- Carries one rotor of a folding drone and swings 107° about an upright hinge. Datum: hinge axis at the frame's seat plane.
- Hinge cartridge, hanging from that plane: boss 9.75 mm across and 2 deep; 4 mm pin with a washer on it, 16.5 down; 8.9 mm spring; cam with two keys 2.2 wide, which must turn with the arm; two stop lugs at 5.9 to 6.8 mm radius, 3.6 deep and 22° wide, on a line across the drone. The arm swings from 22.5° ahead of that line to 84.5° behind it.
- Motor: axis 145.5 mm out, leaning 3.5° about the arm. Its 23 mm base sits 1.5 below the datum, with three M2 screws from below on a 16 mm circle and leads 8.3 inboard. Its 27 mm bell turns 4 mm above the base's seat; its shaft, with a 6 mm clip, reaches 1.9 mm below it.
- A leg closes the underside, with screws 9.6 mm either side of the motor axis.
- A lamp shines out at the tip, below the motor. Its lens is glued into the cup's wall, where it is 9.2 mm wide.
- Six leads run from the cup to the root: three of 1.3 mm from the motor, two of 0.6 mm from the lamp and one of 0.8 mm from an antenna in the leg.
- A cover 1.3 mm thick is welded under the beam once the leads are in. Its ribs bite 0.2 mm into the side walls.
- Lift 7.2 N, motor torque 0.16 N·m.
- Outdoors, -10 to 40 °C. 20,000 a year.

Hinge barrel, wire duct and motor cup all have to line up, so I make them as one injection moulding in PA6-GF30. The beam is a channel open below. It draws straight off its core, and the leads are laid in before it is closed.

Walls are 1.3 mm. The beam is about 11 mm wide and 19 to 22 high, since lift bends it upright. Near the barrel it drops to 12 mm high, so the side walls thicken there to about 3 mm. The moment is 7.2 N × 135 mm = 0.97 N·m. With the wires' notch in one wall, the section modulus is about 95 mm³, which gives 10 MPa.

Lift also loads the hinge with 1.05 N·m. Moulded bores would be too loose for that, so the two journals are reamed to 9.8 and 4.05 mm. Keyways hold the cam, and recesses in the barrel's rim meet the stop lugs.

The cup's seat leans by 3.5°, but its outer wall follows the mould's pull, so no slide is needed there.

CAD program (build123d, mm):

```python
"""Front left arm. x runs from the hinge axis out to the motor and z points up; the frame's seat plane, the datum, lies at z = 79."""

import math
from bisect import bisect
from functools import cache
from itertools import accumulate
from build123d import *

WALL = 1.3
DRAFT = 1
LUG_LOW_Z = 31.2
BOSS_D = 3.9
PILOT_D = 1.35
CANT = 3.5  # each motor leans about its arm
FRONT = dict(at=(34, -36), z=79, sweep=-22.5, folded=84.5, length=145.5, rim=81, cant=-CANT, keel=(65.8, 0.054), cover=7.4, wires=-1, leg=(14, 10, 5.8, -1.3),
             rows=((3, 5, 78.3), (9, 5, 78.4), (13.5, 5.2, 82.3), (21, 5.6, 89), (30, 5.6, 89.8), (70, 5.5, 90.4), (108, 5.4, 91), (117, 5.7, 89.8), (125, 7.1, 86), (132, 9.6, 82.6), (139, 11.6, 80.4)))
REAR = dict(at=(35.5, 68), z=47, sweep=24.5, folded=-83, length=141, rim=30, cant=CANT, keel=(27.5, -0.045), cover=19.5, wires=1, leg=(11.8, 9.4, 3, -1.3),
            rows=((3, 5, 43.4), (14, 5, 43.5), (18, 5.4, 45.4), (24, 5.6, 45.6), (70, 5.5, 42.3), (103, 5.4, 39.7), (112, 5.7, 38.2), (120, 7.1, 34.6), (127, 9.6, 31.3), (134, 11.6, 29.4)))
ARMS = {"front": FRONT, "rear": REAR}
ARM_FULL = (3, 6.5)
NECK_Z = LUG_LOW_Z + 0.4
NECK_END = 16
NECK_ROOM = 4
CUP_D = 27.2
CUP_H = 9.5
CUP_SEAT = 3.5
CUP_FLOOR = 1.4
SPIGOT_H = 1
LEG_SCREW_Y = 9.6
BARREL_D = 14
BARREL_H = 16.5
BARREL_FLOOR = 1.3
BORE_D = 9.6
PIN_D = 4
END_PLAY = 0.1
JOURNAL_D, JOURNAL_PLAY, FOOT_HUB = 9.8, 0.05, (5.8, 3)
CAM_VALLEY = 2
KEY_W = 2.2
KEY_R = 5.7
STOP_ARC = 22
STOP_H = 3.6
STOP_R = 5.9
LEAD_NOTCH = (7, 13, 3)  # from, to and height of the leads' way out of an arm's root
BELL_D = 27
BASE_D = 23
MOTOR_BOLTS = 16
LEAD_X = -8.3
LEAD_D = 3.4


def polygon(points):
    """A face through the points; a third number rounds that corner."""
    face = Face(Wire.make_polygon([(p[0], p[1], 0) for p in points]))
    for p in points:
        if len(p) > 2 and p[2]:
            face = face.fillet_2d(p[2], [face.vertices().sort_by_distance((p[0], p[1], 0))[0]])
    return face if face.normal_at().Z > 0 else -face


def oblong(u0, u1, v0, v1, r=0):
    return polygon([(u0, v0, r), (u1, v0, r), (u1, v1, r), (u0, v1, r)])


def polar(r, angle):
    return r * math.cos(math.radians(angle)), r * math.sin(math.radians(angle))


def sector(r0, r1, middle, arc):
    a = [middle - arc / 2, middle, middle + arc / 2]
    face = Face(Wire([Edge.make_line(polar(r0, a[0]), polar(r1, a[0])), Edge.make_three_point_arc(*[polar(r1, t) for t in a]),
                      Edge.make_line(polar(r1, a[2]), polar(r0, a[2])), Edge.make_three_point_arc(*[polar(r0, t) for t in a[::-1]])]))
    return face


def pulled(face, start, end, draft, way):
    face = face.translate(way * start)
    run = way * (end - start)
    face = face if face.normal_at().dot(run) > 0 else -face
    return Solid.extrude_taper(face, run, draft) if draft else Solid.extrude(face, run)


def slab(face, z0, z1, draft=0):
    """An outline in x and y, true at z0 and drawn to z1; it narrows by the draft."""
    return pulled(face, z0, z1, draft, Vector(0, 0, 1))


def across(face, x0, x1, draft=0):
    """The same for an outline in y and z."""
    return pulled(Plane.YZ * face, x0, x1, draft, Vector(1, 0, 0))


def along(face, y0, y1, draft=0):
    """The same for an outline in x and z."""
    return pulled(Plane.XZ * face, y0, y1, draft, Vector(0, 1, 0))


def block(x0, x1, y0, y1, z0, z1):
    return Solid.make_box(abs(x1 - x0), abs(y1 - y0), abs(z1 - z0), Plane((min(x0, x1), min(y0, y1), min(z0, z1))))


def rod(at, way, d, start, end, draft=0):
    """A round of diameter d at start, measured from at along way; toward its end it grows by the draft."""
    way, length = Vector(way).normalized(), abs(end - start)
    plane = Plane(Vector(at) + way * start, z_dir=way * (end - start))
    return Solid.make_cone(d / 2, d / 2 + length * math.tan(math.radians(draft)), length, plane) if draft else Solid.make_cylinder(d / 2, length, plane)


def post(x, y, d, z0, z1, draft=0):
    return rod((x, y, 0), (0, 0, 1), d, z0, z1, draft)


def turned(profile):
    """A profile of radii and heights, turned about z."""
    return Solid.revolve(Plane.XZ * polygon(profile), 360, Axis.Z)


def cut(*shapes):
    add(list(shapes), mode=Mode.SUBTRACT)


def facing(at, way):
    return Plane(at, z_dir=way).location


def bolts(circle, count=3, first=0):
    return [polar(circle / 2, first + k * 360 / count) for k in range(count)]


def curve(rows):
    """A function that gives the row at any station, on curves that never overshoot the given rows."""
    stations = [r[0] for r in rows]
    rates = [[(v - u) / (b[0] - a[0]) for u, v in zip(a, b)] for a, b in zip(rows, rows[1:])]
    slopes = [rates[0], *([2 * p * q / (p + q) if p * q > 0 else 0 for p, q in zip(a, b)] for a, b in zip(rates, rates[1:])), rates[-1]]

    def row(s):
        s = min(max(s, stations[0]), stations[-1])
        k = min(bisect(stations, s), len(rows) - 1) - 1
        h = stations[k + 1] - stations[k]
        t = (s - stations[k]) / h
        return [(1 + 2 * t) * (1 - t) ** 2 * a + t * (1 - t) ** 2 * h * p + t * t * (3 - 2 * t) * b + t * t * (t - 1) * h * q
                for a, b, p, q in zip(rows[k], rows[k + 1], slopes[k], slopes[k + 1])]
    return row


def spaced(fine, count, gap):
    """count of the fine rows or points, at even steps."""
    run = [0, *accumulate(gap(a, b) for a, b in zip(fine, fine[1:]))]
    spots = [(min(bisect(run, s := run[-1] * k / (count - 1)), len(run) - 1) - 1, s) for k in range(count)]
    return [[a + (b - a) * (s - run[i]) / (run[i + 1] - run[i]) for a, b in zip(fine[i], fine[i + 1])] for i, s in spots]


def arch(y, half, rim, crown, n, m, wall, lean):
    """One section of a skin: from the rim on +x over the crown to the rim on -x, with draft, and closed below the rim."""
    high, slope = crown - rim, math.tan(math.radians(DRAFT))
    turns = [k * math.pi / 120 for k in range(1, 60)]
    rises = [0, *(math.sin(t) ** (2 / m) for t in turns), 1]
    widths = [1, *(math.cos(t) ** (2 / n) for t in turns), 0]
    side = spaced([((half - slope * abs(high) * r) * w, rim + high * r) for w, r in zip(widths, rises)], 10, math.dist)
    points = [Vector(x, y - lean * abs(z - rim), z) for x, z in side + [(-x, z) for x, z in side[-2::-1]]]
    step, up = (points[1] - points[0]).length, math.copysign(1, high)
    ways = [Vector(-slope, -lean * s, up * s) * step for s in (1, -1)]
    edges = [Edge.make_spline(points, ways, parameters=list(range(len(points))), scale=False)]
    ends = [points[-1], *([points[-1] - Vector(0, -lean, up), points[0] - Vector(0, -lean, up)] if wall else []), points[0]]
    return Wire(edges + [Edge.make_line(a, b) for a, b in zip(ends, ends[1:])])


def skin(rows, wall=0, count=30, span=None, lean=0):
    """A smooth body along y through the rows, or with wall the room inside it. lean drafts the end at +y."""
    row, up = curve(rows), math.copysign(1, rows[0][3] - rows[0][2])
    y0, y1 = span or (rows[0][0] + wall * 1.3, rows[-1][0] - wall)
    fine = []
    for k in range(401):
        y = y0 + (y1 - y0) * k / 400
        near = [(row(y + wall * math.sin(a / 6)), wall * math.cos(a / 6)) for a in range(-8, 9)]
        _, _, rim, _, n, m = row(y)
        fine.append((y, min(r[1] - d for r, d in near), rim, up * min(up * r[3] - d for r, d in near), n, m))
    sections = spaced(fine, count, lambda a, b: math.hypot(b[0] - a[0], b[1] - a[1], 2 * (b[3] - a[3])))
    return Solid.make_loft([arch(*r, wall, lean * max(0, 1 - (y1 - r[0]) / 40)) for r in sections])


def keel(arm, s):
    return arm["keel"][0] + arm["keel"][1] * s


def travel(arm):
    return arm["folded"] - arm["sweep"]


def key_angle(arm):
    """Of the middles of the stop lugs' recesses in the arm: the lugs stand there at mid travel. The cam's keyways lie square to them, clear of where lift bears."""
    return -(arm["sweep"] + arm["folded"]) / 2


def cup_place(arm, hand=1):
    return Pos(arm["length"], 0, arm["rim"]) * Rot(hand * arm["cant"], 0, 0)


@cache
def arm_skin(end, wall=0):
    arm = ARMS[end]
    rows = [(s, half, keel(arm, s) - 1, top, *ARM_FULL) for s, half, top in arm["rows"]]
    return skin(rows, wall, 80, (4.5, arm["length"] - 8) if wall else None).rotate(Axis.Z, -90)


def channel(end, wall):
    """The room in an arm, between barrel and cup; the walls thicken toward the root."""
    arm, r = ARMS[end], CUP_D / 2 + 0.5 - (WALL - wall)
    cup = cup_place(arm) * turned([(0, -15), (r - 0.4, -15), (r + 0.4, -CUP_SEAT - 1), (r + 1.7, -WALL), (r + 2.8, 9), (0, 9)])
    barrel = post(0, 0, BARREL_D + 0.1 - 2 * (WALL - wall), arm["z"] - BARREL_H - 2, arm["z"] + 2, DRAFT).rotate(Axis.Z, 180)
    collar = post(0, 0, BARREL_D + 0.9 + 2 * wall, arm["z"] - STOP_H - 0.2 - wall, arm["z"] + 12, DRAFT).rotate(Axis.Z, 180)
    inner = NECK_ROOM / 2 + WALL - wall
    flanks = [slab(polygon([(0, s * inner), (18, s * inner), (32, s * (inner + 2.4)), (32, s * 9), (0, s * 9)]), arm["z"] + 12, arm["z"] - 22, 0.6) for s in (1, -1)]
    return arm_skin(end, wall) - cup - barrel - collar - flanks


def canted(arm, d, z0, z1, draft):
    """A round between two canted faces of the cup, with its wall along the mould's pull."""
    centre = lambda z: (arm["length"], (cup_place(arm) * Pos(0, 0, -CUP_H)).position.Y * 0.5, arm["rim"] + z)
    rings = [Pos(centre(z)) * Rot(arm["cant"], 0, 0) * Wire.make_circle(d / 2 - k * abs(z1 - z0) * math.tan(math.radians(draft))) for k, z in enumerate((z0, z1))]
    return Solid.make_loft(rings, ruled=True)


def under_keel(end, lift=0):
    arm = ARMS[end]
    line = [(s, keel(arm, s)) for s in (-20, 200)] if end == "front" else [(-20, NECK_Z), (NECK_END, NECK_Z), *[(s, keel(arm, s)) for s in (arm["cover"], 200)]]
    return along(polygon([*[(s, z + lift) for s, z in line], (200, -20), (-20, -20)]), -40, 40)


def arm_notches(end):
    """Open downward: for the lamp's lens at the tip, and where the leads leave the root and the cup."""
    arm = ARMS[end]
    z, (near, far, high) = NECK_Z if end == "rear" else keel(arm, 8), LEAD_NOTCH
    lamp = across(polygon([(-5.3, -CUP_H - 2), (5.3, -CUP_H - 2), (4.7, -CUP_SEAT - CUP_FLOOR - 0.1), (-4.7, -CUP_SEAT - CUP_FLOOR - 0.1)]), 9, 18)
    return [cup_place(arm) * lamp, along(polygon([(near - 0.2, z - 3), (far + 0.2, z - 3), (far, z + high, 2), (near, z + high, 2)]), 0, 9 * arm["wires"]),
            slab(oblong(arm["length"] - 17, arm["length"] - 10, -2.8, 2.8), arm["rim"] - 14, arm["rim"] - 5.4, DRAFT)]


def barrel_room(end):
    arm = ARMS[end]
    top, floor = arm["z"], arm["z"] - BARREL_H + BARREL_FLOOR
    bore = post(0, 0, BORE_D, top + 1, floor, -0.55) - post(0, 0, FOOT_HUB[0], floor, floor + FOOT_HUB[1], -DRAFT)
    keyways = [slab(oblong(-KEY_W / 2 - 0.13, KEY_W / 2 + 0.13, 4, KEY_R + 0.2), top + 1, top - 10, 0.5).rotate(Axis.Z, key_angle(arm) + a) for a in (0, 180)]
    stops = [slab(sector(STOP_R - 0.1, BARREL_D / 2 + 0.2, key_angle(arm) + a, abs(travel(arm)) + STOP_ARC), top + 1, top - STOP_H - 0.2) for a in (0, 180)]
    return [bore, *keyways, *stops, post(0, 0, PIN_D - 0.2, floor + FOOT_HUB[1] + 1, floor - 3)]


def journals(end):
    top = ARMS[end]["z"]
    return [dict(at=(0, 0, top - END_PLAY), along=(0, 0, -1), d=JOURNAL_D - 0.1, ream=JOURNAL_D, depth=CAM_VALLEY + 0.6),
            dict(at=(0, 0, top - BARREL_H), along=(0, 0, 1), d=PIN_D - 0.1, ream=PIN_D + JOURNAL_PLAY, depth=BARREL_FLOOR + FOOT_HUB[1] + 1)]


@cache
def arm_moulding(end):
    """A channel, open below, with the hinge's barrel at its root and the motor's cup at its tip."""
    arm, cup = ARMS[end], cup_place(ARMS[end])
    floor = -CUP_SEAT - CUP_FLOOR
    with BuildPart() as part:
        add(arm_skin(end) - under_keel(end))
        waist = arm["z"] - BARREL_H + (3.6 if end == "front" else 1.4)
        add([post(0, 0, BARREL_D, waist, arm["z"] - END_PLAY, -0.6), post(0, 0, BARREL_D, waist, arm["z"] - BARREL_H, -0.6), canted(arm, CUP_D + 0.2, -CUP_H, 1, 0.7)])
        cut(channel(end, WALL))
        cut(canted(arm, CUP_D - 2.6, -CUP_H - 0.5, floor, 0.7), cup * turned([(0, -CUP_SEAT), (BASE_D / 2 + 0.05, -CUP_SEAT), (BASE_D / 2 + 0.35, 0), (BELL_D / 2 + 0.7, 0), (BELL_D / 2 + 1.6, 9), (0, 9)]))
        spot = lambda x, y, z: tuple((cup * Pos(x, y, z)).position)[:2]
        add([post(*spot(0, s * LEG_SCREW_Y, -7), BOSS_D, arm["rim"] - 12, arm["rim"] - 2, DRAFT) & (cup * block(-20, 20, -20, 20, -CUP_H + SPIGOT_H, floor + 0.3)) for s in (1, -1)])
        through = lambda x, y, z, d: post(*spot(x, y, z), d, arm["rim"] - 12, arm["rim"] - 2)
        cut(*[through(0, s * LEG_SCREW_Y, -7, PILOT_D) for s in (1, -1)], *[through(x, y, -4.2, 2.4) for x, y in bolts(MOTOR_BOLTS)], through(0, 0, -4.2, 7.4), through(LEAD_X - 0.4, 0, -4.2, LEAD_D + 1.6))
        cut(post(0, 0, BARREL_D - 0.4, arm["z"] - END_PLAY, 99), *barrel_room(end), *arm_notches(end))
    return part.part


@cache
def left_arm(end):
    with BuildPart() as arm:
        add(arm_moulding(end))
        cut(*drilled(journals(end)))
    return arm.part


def drilled(holes):
    """The holes of a jig, at their finished size."""
    shapes = []
    for h in holes:
        way, tip = Vector(h["along"]), h["d"] * 0.3
        profile = [(0, -0.6), (h["d"] / 2, -0.6), (h["d"] / 2, h["depth"]), (0, h["depth"] + tip)]
        if "ream" in h:
            profile = [(0, -0.6), (h["ream"] / 2, -0.6), (h["ream"] / 2, h["depth"]), (0, h["depth"] + tip)]
        if "tap" in h:
            profile = [(0, -0.6), (h["tap"] / 2, -0.6), (h["tap"] / 2, h["tap_depth"]), (h["d"] / 2, h["tap_depth"]), *profile[2:]]
        if "countersink" in h:
            profile = [(0, -0.6), (h["countersink"] / 2, -0.6), (h["countersink"] / 2, 0), (h["d"] / 2, (h["countersink"] - h["d"]) / 2), *profile[2:]]
        shapes.append(facing(h["at"], way) * turned(profile))
    return shapes


result = left_arm('front')
```
